This is the body of a robot joint 151 mm across. Distances run along the joint's axis from where the port's axis crosses it.

Output side: a 142 mm gear seats at 34 mm, on twelve M5 screws (132 mm circle); a turning flange with an X-ring runs in the mouth, which ends at 79.5. A rotor bearing, 65 x 7 mm, lies from 30 to 37 and takes 207 N of thrust either way; a 58 mm shaft seal follows it. The 115 mm stator reaches from 19 on this side to 9 on the other.

Cap side: a bearing plate sits at 19 on four M3 screws (124 mm circle); the cap's rim crosses the axis at 56 and rises 20° toward the port. The cap seals with a foam gasket on this part's edge, which lies 1 mm under that rim. The motor's leads leave sideways just under the bearing plate, 18° clockwise from the port as seen from the cap.

The port's face is 95 mm out and takes a 139 mm spigot, held by ten radial M5 screws under a band.

Torque is 330 N m, 841 in a collision. Splashes occur. 8,000 a year.

Eight thousand a year and this many inner features call for a die casting, in A380. The die parts along the plane of both axes, so the round outsides need no draft. Cores draw from the gear's end, the cap's end and the port.

A 6.5 mm web divides gear from motor. With a 1 mm ledge it gives the gear's screws 7.5 mm of thread; a collision loads each with 841/(12 x 0.066) = 1.06 kN sideways.

The stator sits in its own barrel, standing on the web, with bosses for the bearing plate's screws. Draft thins the outer wall from 4.6 mm at the web to 2.7 at the rim's highest point.

Seats are turned from 0.5 mm of stock; draft makes that up to 1.3 deep in the gear's bore and 1.2 in the stator's, and the port's bore has only 0.3 to 0.4. The gear is guided only over its last 10 mm; the mouth before it is 0.4 mm wider, so the gear slides in freely past the X-ring's track. The bearing rests on a shoulder, and a groove beyond it takes a snap ring, so thrust is held both ways. The outside is powder coated.

CAD program (build123d, mm):

```python
"""Large housing."""

import math
from functools import cache
from build123d import *

UPPER_ARM_SIDE = 176  # the upper arm's distance beside the base joint's axis
RATIO, EFFICIENCY = 101, 0.65  # 200 and 202 teeth, the ring turns
VOLTS = 48
CLEAR = {2: 2.4, 3: 3.4, 4: 4.5, 5: 5.5, 6: 6.6, 8: 8.5}
SUNK_HEAD = 2.24  # ISO 10642, times the thread
SUNK = 0.3  # countersunk heads lie this far under their face
PLAY = 0.025  # a side, round the stator
FIT = 0.01  # a side: a bearing's or an encoder's ring is this loose where it slides or is bonded
LEAD = 0.5  # lead-in chamfer
STOCK = 0.5  # on machined faces of die castings
DRAFT = math.tan(math.radians(1))
BAND = 1.5
GASKET = 1
INDEX = 7  # one screw of each seam stands this many degrees out of step, so that the seam closes one way only
GEAR_LAND, NOSE_RELIEF = 6, 0.2  # the gear's seat takes its brim and this much of its race; the X-ring's bore before it is wider
BEARING_WIDE, TUBE_BEARING_WIDE, SEAL_WIDE = 7, 4, 4
FRONT_SINK = 3.5  # the front bearing lies this deep, under the snap ring that takes the wave generator's thrust toward the cap
SNAP_THICK = 1.5
SNAP_PLAY = 0.05
PLATE_LIP, BEARING_SPRING = 1.2, 1.5  # behind the rear bearing, which floats: the plate's lip and the wave washer's working height
TAIL_SINK = 3
SEAL_STOP, SEAL_LEDGE, TRACK_RELIEF = 1.5, 1, 0.1  # the shaft seal's shoulder; its track lies under the bearing's seat
PLATE_FLOOR, PLATE_RIM, SUPPORT, SPACER, BOARD = 4, 7.5, 5, 5, 1.6  # the stack behind the motor
WASHER, LINING, STAR = 1, 0.8, 1.5  # the brake's clutch
WAVE_SPRING = 2
FRICTION = 0.35  # of the linings on the star wheel, within a fifth
READER, READER_AIR, READER_OFFSET = 0.9, 0.4, 1.8  # an iC-MU's height, the air over it, and from its middle to the outer track
RING_HIGH = 5
RING_FACE = 1.2
MOTOR_RING_SET, OUTPUT_RING_SET = 0.6, 1
BUSH_SEAT = 2.8
LINER = 0.4  # the wall of the cable tube's PTFE liner, whose collar the bush holds down
WIDE_PAD = (50, 12)
LEAD_ANGLE = -18  # where the motor's leads leave, from the port


class Sizes:
    def __init__(self, **sizes):
        vars(self).update(sizes)


HEAVY = Sizes(wire="AWG16", fuse=15, across=7.2, tie=30, tail=8.7, bridge=10, peg=4, pegs=8.4, peg_hole=3)


def joint_size(**sizes):
    """One size of joint. Its axis is z, toward the cap; the port's axis is x; the output lies at -z."""
    j = Sizes(**sizes)
    j.seat_r = j.r - BAND
    j.nose = -j.out + j.gap
    j.gear_face = -j.out + j.flange_rise
    j.wave_z = j.gear_face + j.wave_screw + 0.7
    j.wave_top = j.wave_z + j.wave_long
    j.wave_holes_r = (j.tube[1] + j.front[0]) / 4
    j.dish_z = j.gear_face - j.flange_web
    j.race_z = j.gear_face + j.spline_long
    j.gear_seat = j.race_z + j.race_long + j.brim
    j.land_z = j.gear_seat - j.brim - GEAR_LAND
    j.nose_r = j.gear_r + NOSE_RELIEF
    j.web_top = j.gear_seat + 1 + j.web
    j.front_top = j.web_top - FRONT_SINK
    j.front_z = j.front_top - BEARING_WIDE
    j.snap_z, j.snap_top = j.front_top - SNAP_PLAY, j.front_top + SNAP_THICK + SNAP_PLAY
    j.seal_z = j.front_z - SEAL_STOP - SEAL_WIDE
    j.hub_z = j.seal_z - LEAD
    j.track_r = j.front[0] / 2 - TRACK_RELIEF
    j.stack_z = j.web_top + 1 + j.winding
    j.barrel_top = j.stack_z + j.stack + j.winding + 3.5
    j.barrel_r = j.stator_r + PLAY
    j.boss_r = j.stator_r + 4.5
    j.front_seat_r = j.front[1] / 2 + FIT
    j.plate_top = j.barrel_top + PLATE_FLOOR
    j.rear_top = j.plate_top - PLATE_LIP - BEARING_SPRING
    j.rear_z = j.rear_top - j.rear_wide
    j.bearing_spring = (sum(j.rear) / 2, j.rear[1] - 0.4)
    j.plate_r = j.post_r + 3.2
    j.clutch_z = j.plate_top + 0.5
    j.star_z = j.clutch_z + 2 * WASHER + WAVE_SPRING + LINING
    j.clip_z = j.star_z + STAR + LINING + WASHER
    j.lining_bore = j.stub + 1
    j.spring_force = 1000 * j.slip / RATIO / (2 * FRICTION * (j.lining_bore / 2 + j.lining_r) / 2)
    j.support_z = j.plate_top + PLATE_RIM
    j.deck_z = j.support_z + SUPPORT
    j.board_z = j.deck_z + SPACER
    j.board_top = j.board_z + BOARD
    j.motor_ring_z = j.board_z - READER - READER_AIR
    j.output_ring_z = j.board_top + READER + READER_AIR
    j.shaft_top = j.motor_ring_z - RING_FACE - MOTOR_RING_SET
    j.tail_z = j.shaft_top - TAIL_SINK - TUBE_BEARING_WIDE
    j.ring_seat = j.tail[0]
    j.tube_head = j.dish_z - 1.5
    j.tube_flat_z = j.output_ring_z - OUTPUT_RING_SET
    j.bush_z = j.output_ring_z + RING_HIGH + OUTPUT_RING_SET + BUSH_SEAT
    j.tube_top = j.bush_z - LINER
    j.reader_r = j.pole * j.pole_pairs / math.pi - READER_OFFSET
    j.board_flat = j.post_r - j.flat_back
    j.rated = min(j.gear_torque, math.floor(j.motor_torque * RATIO * EFFICIENCY))
    j.motor_amps = round(j.motor_torque * j.motor_rpm * math.pi / 30 / (math.sqrt(1.5) * VOLTS), 1)  # rms, in each lead
    return j


LARGE = joint_size(
    name="Large", r=75.5, out=81, gap=1.5, seat=14, overlap=1.1, blend=3.5, bore_r=69.5, wall=4.6,
    seam_screw=5, seam_count=10, seam_long=12, spigot_r=61.5, flange_rise=4, flange_web=7,
    rim=56, slope=20, crown=94, tilt=2.5, dome=3, edge=8, post_r=63.5, flat_back=2, cap_play=0.95,
    posts={33: 50, 98: 40, 180: 40, -98: 40, -33: 50},
    gear=32, gear_r=71, gear_holes_r=66, gear_screw=5, gear_screw_long=35, spline_r=55, spline_holes_r=50, race_r=58,
    flange_screw_long=30, pitch_r=40.6, spline_long=15, race_long=24, brim=4, roller=4,
    wave_long=12, wave_screw=4, wave_screw_long=20, gear_grams=2940,
    web=6.5, front=(50, 65), snap_groove=66.5, seal=58, rear=(40, 52), rear_wide=7, rear_free=4, rear_load=55, tube=(25, 32), tail=(25, 32), tube_bore=20,
    stator_r=57.5, air_r=43.5, rotor_bore=72, stack=28, winding=6.5, stator_rim=2.8, slots=24, poles=28,
    motor_torque=4.75, motor_rpm=2200, motor_grams=(710, 300, 405), motor_wire="AWG12",
    stub=38, lining_r=25, clip=1.75, groove=36, pin_r=38, ring_r=28, pole=1.28, pole_pairs=64,
    plate_angles=(60, 150, 210, 300), pin_angles=(75, 195), board_angles=(45, 135, 225, 315), board_r=67.5, pad=WIDE_PAD, pad_at=(-2, -45),
    sockets={"J1": (-38, 22, -100), "J2": (27, 34, -50), "J3": (44, -19, 0), "J4": (-14, 45, 90), "J5": (44, -7, 0)},
    buses={"J1": HEAVY, "J2": HEAVY}, ties=("J1", "J2"), gear_torque=280, peak=330, slip=420, speed=120)
LARGE_PORT = UPPER_ARM_SIDE - LARGE.out
UP = (Align.CENTER, Align.CENTER, Align.MIN)
DOWN = (Align.CENTER, Align.CENTER, Align.MAX)


def polar(r, angle, z=0):
    return (r * math.cos(math.radians(angle)), r * math.sin(math.radians(angle)), z)


def spaced(count, start=0):
    return [start + 360 * k / count for k in range(count)]


def corners(points):
    """Breaks the corners of an outline: (x, y, c) has a chamfer c, (x, y, -r) a radius r.
    Gives (x, y, radius of the arc that ends there; positive if it turns left)."""
    out = []
    for before, here, after in zip([points[-1], *points], points, [*points[1:], points[0]]):
        size = here[2] if len(here) > 2 else 0
        if not size:
            out.append((here[0], here[1], 0))
            continue
        at = Vector(here[:2])
        back, on = (Vector(before[:2]) - at).normalized(), (Vector(after[:2]) - at).normalized()
        reach = size if size > 0 else -size / math.tan(math.acos(back.dot(on)) / 2)
        start, end = at + back * reach, at + on * reach
        out += [(start.X, start.Y, 0), (end.X, end.Y, 0 if size > 0 else math.copysign(size, on.cross(back).Z))]
    return out


def outline(points, plane=Plane.XY):
    path = corners(points)
    with BuildSketch(plane) as sketch:
        with BuildLine():
            for start, end in zip([path[-1], *path], path):
                if end[2]:
                    RadiusArc(start[:2], end[:2], -end[2])
                else:
                    Line(start[:2], end[:2])
        make_face()
    return sketch.sketch


def section(points):
    """Half a section of a round piece, from (radius, z) points."""
    return outline(points, Plane.XZ)


def port_face(length):
    """A port's face on +x, with z pointing out of it."""
    return Location(Plane((length, 0, 0), x_dir=(0, 0, 1), z_dir=(1, 0, 0)))


def seam_screws(j, face=Location()):
    """Heads of the radial screws under a band, for a port whose face is z = 0."""
    first, *rest = spaced(j.seam_count, 180 / j.seam_count)
    return [face * Rot(0, 0, a) * Pos(j.seat_r - SUNK, 0, -j.seat / 2) * Rot(0, 90, 0) for a in (first + INDEX, *rest)]


@cache
def port_cut(j):
    """What is machined off a port whose face is z = 0: face, band seat, bore and countersunk holes."""
    head, hole = SUNK_HEAD * j.seam_screw / 2, CLEAR[j.seam_screw] / 2
    with BuildPart() as sink:
        revolve(section([(0, 1), (head + SUNK, 1), (head + SUNK, SUNK), (hole, hole - head), (hole, -7), (0, -7)]), Axis.Z)
    with BuildPart() as cut:
        revolve(section([(0, 3), (0, -j.seat), (j.bore_r, -j.seat), (j.bore_r, 0, LEAD), (j.seat_r, 0),
                         (j.seat_r, -j.seat), (j.r + 0.3, -j.seat), (j.r + 0.3, 3)]), Axis.Z)
        with Locations(*seam_screws(j)):
            add(sink.part)
    return cut.part


def rim_plane(j, lift=0):
    """The slanted underside of a cap."""
    return Plane(Pos(0, 0, j.rim) * Rot(0, -j.slope, 0)).offset(lift)


@cache
def housing_skin(j, port):
    """The outside of a housing as cast: barrel and port, blended, cut off under the cap."""
    with BuildPart() as skin:
        with Locations(Pos(0, 0, -j.out - 20) * Rot(0, 0, 180)):
            Cylinder(j.r, j.out + j.crown + 40, align=UP)
        with Locations(port_face(0) * Rot(0, 0, 180)):
            Cylinder(j.r - 0.3, port + STOCK, align=UP)
        fillet(skin.edges().filter_by(GeomType.BSPLINE), j.blend)
        split(bisect_by=rim_plane(j, -GASKET), keep=Keep.BOTTOM)
        split(bisect_by=Plane.XY.offset(j.nose - STOCK), keep=Keep.TOP)
    return skin.part


def drafted(r, start, end, way=1):
    """A round core that widens from start to end, or (way -1) a boss that narrows."""
    return section([(0, start), (r, start, -0.6 * (way > 0)), (r + way * DRAFT * abs(end - start), end), (0, end)])


@cache
def gear_room(j):
    floor, hub_r, mouth = j.gear_seat + 1, j.front[1] / 2 + 2.8, j.nose - 10
    wall_r = j.gear_r - STOCK - DRAFT * (j.gear_seat - j.nose)
    ledge_r, stop_z = j.gear_holes_r - j.gear_screw - 1, j.front_z - SEAL_STOP - STOCK
    with BuildPart() as room:
        revolve(section([(0, mouth), (wall_r + DRAFT * (j.gear_seat - mouth), mouth), (wall_r, j.gear_seat - STOCK, -1),
                         (ledge_r, j.gear_seat - STOCK), (ledge_r - 1.5, floor), (hub_r + 0.3, floor, -1),
                         (hub_r, j.hub_z, -1), (j.seal / 2 - STOCK + 0.1, j.hub_z), (j.seal / 2 - STOCK, stop_z), (0, stop_z)]), Axis.Z)
    return room.part


@cache
def stator_barrel(j):
    """The stator's barrel and the bearing plate's bosses, before coring."""
    high = j.barrel_top - j.web_top
    with BuildPart() as barrel:
        revolve(drafted(j.stator_r + 2.8 + DRAFT * high, j.web_top, j.barrel_top + STOCK, -1), Axis.Z)
        with Locations(*[polar(j.boss_r, a, j.web_top) for a in j.plate_angles]):
            Cone(3.2 + DRAFT * high, 3.2, high + STOCK, align=UP)
        with Locations(Rot(0, 0, LEAD_ANGLE) * Pos(j.stator_r + 2, 0, j.barrel_top - j.winding - 2.5)):  # notch for the leads
            Cone(5.5, 6, j.winding + 4, align=UP, mode=Mode.SUBTRACT)
    return barrel.part


@cache
def motor_room(j):
    top, bearing_z = j.crown + 10, j.front_z + STOCK
    with BuildPart() as room:
        revolve(drafted(j.r - j.wall, j.web_top, top), Axis.Z)
        add(stator_barrel(j), mode=Mode.SUBTRACT)
        revolve(drafted(j.stator_r - STOCK - DRAFT * (j.barrel_top - j.stack_z), j.stack_z + STOCK, top), Axis.Z)
        revolve(drafted(j.stator_r - 1.5, j.web_top, j.stack_z + 1), Axis.Z)
        revolve(drafted(j.front[1] / 2 - STOCK, bearing_z, j.web_top + 1), Axis.Z)
        with Locations((0, 0, j.front_z - SEAL_STOP - STOCK)):
            Cone(j.seal / 2 - SEAL_LEDGE - STOCK, j.seal / 2 - SEAL_LEDGE - STOCK + 0.1, 4, align=UP)
    return room.part


@cache
def port_room(j, port):
    mouth_r, draft = j.bore_r - 0.3, 0.55 * DRAFT
    with BuildPart() as room:
        with Locations(port_face(0)):
            Cone(mouth_r - draft * port, mouth_r + draft * 10, port + 10, align=UP)
        with Locations((0, 0, j.web_top)):  # the gear's wall goes on inside the port
            Cylinder(j.r - 0.5, j.out + 20, align=DOWN, mode=Mode.SUBTRACT)
        revolve(drafted(j.r - j.wall, j.web_top, j.crown + 10), Axis.Z, mode=Mode.SUBTRACT)
    return room.part


def gear_bore(j):
    """From the nose inward: the X-ring's bore, a ramp, and the gear's short seat."""
    return [(j.nose_r, j.nose, LEAD), (j.nose_r, j.land_z - 1), (j.gear_r, j.land_z), (j.gear_r, j.gear_seat)]


j = LARGE
port = LARGE_PORT

stop_z, ledge_r = j.front_z - SEAL_STOP, j.seal / 2 - SEAL_LEDGE
with BuildPart() as housing:
    add(housing_skin(j, port))
    add(stator_barrel(j))
    for room in (gear_room(j), motor_room(j), port_room(j, port), port_face(port) * port_cut(j)):
        add(room, mode=Mode.SUBTRACT)
    # nose and gear seat
    revolve(section([(j.gear_r - 14, j.nose - 2), (j.r + 1, j.nose - 2), (j.r + 1, j.nose), *gear_bore(j),
                     (j.gear_r - 14, j.gear_seat)]), Axis.Z, mode=Mode.SUBTRACT)
    # seats of seal, front bearing, stator and bearing plate
    revolve(section([(0, j.hub_z), (j.seal / 2, j.hub_z, LEAD), (j.seal / 2, stop_z), (ledge_r, stop_z),
                     (ledge_r, j.front_z), (j.front_seat_r, j.front_z),
                     (j.front_seat_r, j.web_top, LEAD), (j.stator_r - 2, j.web_top), (j.stator_r - 2, j.stack_z),
                     (j.barrel_r, j.stack_z), (j.barrel_r, j.barrel_top, LEAD), (j.boss_r + 4, j.barrel_top),
                     (j.boss_r + 4, j.barrel_top + 2), (0, j.barrel_top + 2)]), Axis.Z, mode=Mode.SUBTRACT)
    with Locations((0, 0, j.hub_z)):
        Cone(j.seal / 2 + LEAD, j.seal / 2 - LEAD, 2 * LEAD, align=UP, mode=Mode.SUBTRACT)
    with Locations((0, 0, j.snap_z)):  # groove for the snap ring, type SB
        Cylinder(j.snap_groove / 2, j.snap_top - j.snap_z, align=UP, mode=Mode.SUBTRACT)
    with Locations(*[polar(j.gear_holes_r, a, j.gear_seat) for a in spaced(12, 15)]):
        Cylinder(j.gear_screw / 2, j.web + 1, align=UP, mode=Mode.SUBTRACT)
    with Locations(*[polar(j.boss_r, a, j.barrel_top) for a in j.plate_angles]):
        Hole(3 / 2, 9.5)

result = housing.part
```
